- Closes a small drone's camera case from below and clamps the camera's board.
- Datum: middle of the case's seam; z up, lens toward -y.
- Upper half: rim 24 × 38 mm with 5 mm corners and a 1.1 mm wall. Its bosses at (5, 12) and (-5, -4) end at z = 0.4 and take 1.7 × 6 mm thread-forming screws from below.
- Board: 0.8 mm thick, centred on z = 0, with 2 mm holes at those bosses.
- Video chip under the board: 7 × 7 × 0.9 mm at (0, 4). The camera takes 0.9 W in all.
- Lens: 8.5 mm square block from y = -9.5 to -14.5; 7 mm barrel through the front.
- The ground is 15.9 mm below the seam after landing.
- 100,000 a year.

Two screws should do two jobs here: close the case and hold the board. I therefore raise two columns from the floor to the board's underside, with 4.1 mm wells from below. Each screw head seats on a 1.2 mm floor just under the board, so 4.4 mm of screw reaches above mid-board and most of it bites in the upper boss.

The rest is an ABS cup, 6.5 mm deep with a 1.1 mm wall, which leaves over 9 mm to the ground. Three slots, 12 × 1.2 mm, open directly under the video chip and let its heat out.

Near the front the screws are far away, so a rib on each side wall ends in a tongue that rises 1.2 mm inside the upper half and keeps the rims in line. Crossed, notched ribs seat the lower half of the lens block, and the front wall has half of the barrel's window.

The model, in FreeCAD:

```python
"""Camera bottom."""

import FreeCAD as App
import Part
from FreeCAD import Vector
from math import radians, tan

WALL = 0.9
RIB = 1
CORE_DRAFT = 0.6
SKIN_DRAFT = 3
CLEAR = 1.9
WELL_D = 4.1
JOINT_FLOOR = 1.2
PLAY = 0.2
CAMERA_W = 24
CAMERA_L = 38
CAMERA_HALF = 6.5
CAMERA_CORNER = 5
CAMERA_EDGE = 2
CAMERA_WALL = 1.1
CAMERA_SCREWS = [(5, 12), (-5, -4)]
CAMERA_VENTS = (2, 4.5, 7)
CAMERA_BOARD_Y = 3.5
CAMERA_BOARD_L = 26
CAMERA_BOARD_T = 0.8
LENS_BLOCK = 8.5
LENS_BLOCK_L = 5
LENS_D = 7
LENS_BACK = CAMERA_BOARD_L / 2 - CAMERA_BOARD_Y
Z = Vector(0, 0, 1)


def post(d, tip, root, draft=CORE_DRAFT):
    """A drafted round post or hole along z: d across at the height tip, wider toward the height root."""
    height = abs(root - tip)
    return Part.makeCone(d / 2 + height * tan(radians(draft)), d / 2, height, Vector(0, 0, root), Vector(0, 0, tip - root))


def rounded_wire(length, width, corner, z, slot):
    """A rectangle with round corners, or a slot, at the height z."""
    x, y = length / 2 - corner, width / 2 - corner
    if slot:
        turns = [(x, 0, -90, 90), (-x, 0, 90, 270)]
    else:
        turns = [(x, y, 0, 90), (-x, y, 90, 180), (-x, -y, 180, 270), (x, -y, 270, 360)]
    arcs = [Part.makeCircle(corner, Vector(cx, cy, z), Z, start, end) for cx, cy, start, end in turns]
    edges = []
    for arc, following in zip(arcs, arcs[1:] + arcs[:1]):
        edges.append(arc)
        edges.append(Part.makeLine(arc.valueAt(arc.LastParameter), following.valueAt(following.FirstParameter)))
    return Part.Wire(edges)


def pad(length, width, tip, root, corner=0, draft=CORE_DRAFT):
    """A drafted block or pocket along z, of that size at the height tip. A corner of half the width makes its ends round."""
    ends = []
    for z in sorted((tip, root)):
        more = abs(z - tip) * tan(radians(draft))
        ends.append((length + 2 * more, width + 2 * more, corner + more, z))
    if corner:
        slot = abs(corner - width / 2) < 1e-6
        return Part.makeLoft([rounded_wire(*end, slot) for end in ends], True, True)
    (l1, w1, _, z1), (l2, w2, _, z2) = ends
    # a wedge rises along y, so it is turned up to z
    wedge = Part.makeWedge(-l1 / 2, z1, -w1 / 2, -w2 / 2, -l2 / 2, l1 / 2, z2, w1 / 2, w2 / 2, l2 / 2)
    wedge.rotate(Vector(0, 0, 0), Vector(1, 0, 0), 90)
    return wedge


def wall_rib(foot):
    """A rib on a wall whose outside is x = 0, with a tongue that rises inside the other shell."""
    rib = pad(3, RIB, 1.2, foot)
    rib.translate(Vector(1.8, 0, 0))
    return rib.cut(Part.makeBox(2 * (WALL + 0.4), 2 * RIB, 2, Vector(-WALL - 0.4, -RIB, -0.3)))


def camera_cup(side, wall=0):
    shrink = 2 * wall + 2 * (CAMERA_HALF - wall) * tan(radians(SKIN_DRAFT))
    tip = side * (CAMERA_HALF - wall)
    cup = pad(CAMERA_W - shrink, CAMERA_L - shrink, tip, 0, CAMERA_CORNER - shrink / 2, draft=SKIN_DRAFT)
    return cup.makeFillet(CAMERA_EDGE - wall, [e for e in cup.Edges if abs(e.CenterOfMass.z - tip) < 1e-4])


def lens_seat(shell, side):
    """Two crossed ribs, notched for the lens's block, and half of the window for its barrel."""
    root = side * (CAMERA_HALF - CAMERA_WALL)
    center = Vector(0, -LENS_BACK - LENS_BLOCK_L / 2, 0)
    across = pad(LENS_BLOCK + 2.6 * RIB, RIB, side * LENS_BLOCK / 4, root)
    along = pad(RIB, LENS_BLOCK_L + 2.6 * RIB, side * (LENS_D / 2 + 0.1), root)
    across.translate(center)
    along.translate(center)
    size = Vector(LENS_BLOCK + PLAY, LENS_BLOCK_L + PLAY, LENS_BLOCK + PLAY)
    block = Part.makeBox(size.x, size.y, size.z, center - size * 0.5)
    barrel = Part.makeCylinder(LENS_D / 2 + 0.1, 4, Vector(0, -CAMERA_L / 2 - 2, 0), Vector(0, 1, 0))
    return shell.fuse(across).fuse(along).removeSplitter().cut(block).cut(barrel)


ribs = []
for side in (1, -1):
    rib = wall_rib(-CAMERA_HALF)
    rib.rotate(Vector(0, 0, 0), Z, 90 + side * 90)
    rib.translate(Vector(side * CAMERA_W / 2, CAMERA_CORNER + 1.5 - CAMERA_L / 2, 0))
    ribs.append(rib)

cavity = camera_cup(-1, CAMERA_WALL)
for rib in ribs:
    cavity = cavity.cut(rib)
bottom = camera_cup(-1).cut(cavity)
above = Part.makeBox(CAMERA_W, CAMERA_L, CAMERA_HALF, Vector(-CAMERA_W / 2, -CAMERA_L / 2, 0))
for rib in ribs:
    bottom = bottom.fuse(rib.common(above))
bottom = bottom.removeSplitter()

for x, y in CAMERA_SCREWS:
    boss = post(WELL_D + 2 * RIB, -CAMERA_BOARD_T / 2, CAMERA_WALL - CAMERA_HALF)
    well = post(WELL_D, -CAMERA_BOARD_T / 2 - JOINT_FLOOR, -CAMERA_HALF)
    hole = post(CLEAR, 0, -CAMERA_HALF)
    for shape in (boss, well, hole):
        shape.translate(Vector(x, y, 0))
    bottom = bottom.fuse(boss).removeSplitter().cut(well).cut(hole)

for y in CAMERA_VENTS:
    vent = pad(12, 1.2, 2 * CAMERA_WALL - CAMERA_HALF, -CAMERA_HALF, 0.6)
    vent.translate(Vector(0, y, 0))
    bottom = bottom.cut(vent)

result = lens_seat(bottom, -1).removeSplitter()
Part.show(result)
```
